A toy dinosaur's head closes from two halves. This piece gives the left half its upper teeth, and hides the inside of the head from anyone who looks into the open mouth.

Datum: the neck pivot; x rearward, h from the middle plane to the left, z up.

- The head's wall has six round pockets for teeth at (x, h): (−96.5, 10.8), (−90.5, 14.3), (−84, 16.2), (−78, 17.5), (−71, 19.3) and (−64.5, 21.8). They are 4.8 mm wide, the fifth 5.4, and end at z = 31.8.
- Ribs of the head at x = −85 and −64 end at z = 33.25.
- A matching right piece meets it at h = 0.
- With the mouth shut the tongue reaches z = 31.1.
- Children's fingers go in: no sharp points, and nothing may come loose.
- 300,000 a year.

Eight single teeth would mean eight small pieces to place and lose. They are moulded in one with their half of the palate, in soft PVC that yields to a finger and takes solvent cement.

The palate is a plate 1.6 mm thick. Its underside at z = 31.4 clears the tongue by 0.3 mm, and its top at z = 33 leaves up to 0.25 mm under the head's ribs for glue. The ribs bear the bite. Against a downward pull the glue alone holds the piece, which is to be tested.

Six teeth stand in the wall's pockets with 0.1 mm round them, which also locates the row. Two smaller ones, 3.4 and 3.6 mm thick, carry the row round the snout to the middle, where there are no pockets.

The palate alone is too weak a root for the teeth. Its edge stops 0.3 mm short of their centres, so each hangs from it by less than half its root, the foremost by 3.5 mm². A pull of 50 N, usual in tests of so small a part, puts 14 MPa on that, and soft PVC tears at 10 to 20: a tooth could come off, and a child could choke on it. So a gum 1.5 mm high runs under the palate along the whole row, from the teeth's centres 4 mm toward the inside of the mouth, where the head has no wall. It adds 5 mm² to the foremost tooth's hold, and 50 N on 8.5 mm² are 6 MPa. Teeth over 6 mm long are usually pulled with 90 N, though. The second is 6.2 mm long and has 9.4 mm² of hold, so it bears 9.6 MPa, hardly less than tears soft PVC: it is now the weakest. The pull also bends the root, which these sums leave out, so every tooth is to be tested on moulded pieces, the longer ones with 90 N.

The gum's underside is at z = 29.9, lower than the top of the tongue, but it passes more than 4 mm outside the tongue. With the mouth shut it stays 1.1 mm above the lower teeth and 0.5 mm above the jaw's rim.

The teeth are 5.7 to 10.7 mm long, with the longest along the side of the snout. Each tapers to a flat tip about a quarter of its width, which is blunt to touch. The taper also lets the whole row draw straight down out of a simple mould.

The part in CadQuery (millimetres):

```python
"""Upper teeth left."""

import math
import cadquery as cq

PALATE_Z = 31.4
PALATE_T = 1.6
GUM_T, GUM_W = 1.5, 4  # below the palate, and from the teeth's centres inward
UPPER_TEETH = [(-101.2, 2.2, 3.4, 26), (-99.6, 6.5, 3.6, 25.5), (-96.5, 10.8, 4.6, 21.5), (-90.5, 14.3, 4.6, 21), (-84, 16.2, 4.6, 21), (-78, 17.5, 4.6, 21.8), (-71, 19.3, 5.2, 22.5), (-64.5, 21.8, 4.6, 24.8)]  # x, h, diameter, z of the tip


def grown(points, by):
    """An outline moved outward."""
    ring = [complex(*p) for p in points]
    turn = math.copysign(1, sum((a.conjugate() * b).imag for a, b in zip(ring, ring[1:] + ring[:1])))
    out = []
    for before, p, after in zip(ring[-1:] + ring, ring, ring[1:] + ring[:1]):
        m, n = (-1j * turn * way / abs(way) for way in (p - before, after - p))
        out.append(p + by * (m + n) / (1 + (m * n.conjugate()).real))
    return [(p.real, p.imag) for p in out]


def tooth(x, y, d, root, tip):
    length = tip - root
    return (
        cq.Workplane("XZ", origin=(x, y, root))
        .spline([(d / 2, 0), (0.44 * d, 0.5 * length), (0.3 * d, 0.82 * length), (0.12 * d, length)])
        .lineTo(0, length)
        .lineTo(0, 0)
        .close()
        .revolve(360, (0, 0, 0), (0, 1, 0))
    )


def tooth_line(teeth, by, back=3):
    """The line round both rows of teeth, moved outward."""
    row = [(x, h) for x, h, *_ in teeth]
    row += [(row[-1][0] + k * back, row[-1][1] + k * back / 5) for k in (1, 2)]
    return grown([*row[::-1], *((x, -h) for x, h in row)], by)[1:-1]


def make_upper_teeth_left():
    line = tooth_line(UPPER_TEETH, -0.3, 5.5)
    palate = cq.Workplane("XY", origin=(0, 0, PALATE_Z)).spline(line).close().extrude(PALATE_T)

    # gum, which roots the teeth
    outer, inner = tooth_line(UPPER_TEETH, 0), tooth_line(UPPER_TEETH, -GUM_W)
    gum = (
        cq.Workplane("XY", origin=(0, 0, PALATE_Z - GUM_T))
        .spline(outer)
        .lineTo(*inner[-1])
        .spline(inner[-2::-1], includeCurrent=True)
        .close()
        .extrude(GUM_T + 0.2)
    )

    right_half = cq.Workplane("XY").box(300, 100, 100, centered=(True, False, True))
    teeth = palate.union(gum).cut(right_half)
    for x, h, d, tip in UPPER_TEETH:
        teeth = teeth.union(tooth(x, -h, d, PALATE_Z + 0.3, tip))
    return teeth


result = make_upper_teeth_left()
```
